- Lid of a drone's front electronics bay, which also carries the navigation units.
- Datum: the opening's middle, x forward, in mm.
- Roof plate below: opening 127 × 156. Twelve M4 nuts stand 2 high round it, at x ±70.5 with y ±28.3 and ±85, and at x ±23.5 with y ±85. A foam gasket lies between.
- Screw heads on the roof limit the lid to x −78.9 and +78.4.
- On top: a flight controller, 52 × 72 and 90 g, on soft adhesive pads; and a satellite antenna, 50 in diameter and 32 g, which needs open sky above.
- Two leads, 5 and 3.5 thick, go down from the controller's forward side into the bay. The larger plug is 14.5 across; a slit grommet for a 20 hole seals them.
- Spray may reach it under the canopy.
- 240 a year.

The lid has to stay flat on its gasket and carry 122 g, so plain sheet will do: 5052, 1.9 mm thick, laser-cut with no bends and anodised.

It measures 155 × 184 mm, 14 mm past the opening all round. That gives the foam a full land and stays 0.9 mm or more clear of the roof's screw heads. Twelve 4.5 mm holes match the nuts. The lid comes to rest on the nuts, so they set the foam's squeeze, not the fitter.

The controller goes aft, centred on x −35, and the antenna forward at (34, 38), side by side and so with no metal over it. The leads go down ahead of the controller and beside the antenna, through a 20 mm hole at (32, −14). This passes the 14.5 mm plug, so the controller can be unplugged or replaced without cutting its lead. The pads and the antenna are stuck on, and need no more holes to seal.

CAD program (CadQuery, mm):

```python
"""Avionics tray."""

import cadquery as cq

SHEET = 1.9
FRONT_OPENING = (127, 156)
SCREWS = 4  # how many stand along a side
HATCH_LAND, HATCH_CORNER = 14, 6
TRAY_HOLE = (32, -14, 20)
CLEAR = {3: 3.4, 4: 4.5, 5: 5.5, 8: 9}


def hatch_screws(opening, screws):
    """At even steps round the opening, from its middle."""
    (length, width), last = (size + HATCH_LAND for size in opening), screws - 1
    return [(length * (i / last - 0.5), width * (j / last - 0.5)) for i in range(last + 1) for j in range(last + 1) if {i, j} & {0, last}]


def make_avionics_tray():
    """The front bay's hatch, which carries the flight controller and the satellite antenna."""
    length, width = (size + 2 * HATCH_LAND for size in FRONT_OPENING)
    return (
        cq.Workplane("XY")
        .rect(length, width)
        .extrude(SHEET)
        .edges("|Z")
        .fillet(HATCH_CORNER)
        .faces(">Z")
        .workplane(origin=(0, 0, SHEET))
        .pushPoints(hatch_screws(FRONT_OPENING, SCREWS))
        .hole(CLEAR[4])
        .pushPoints([TRAY_HOLE[:2]])
        .hole(TRAY_HOLE[2])
    )


result = make_avionics_tray()
```
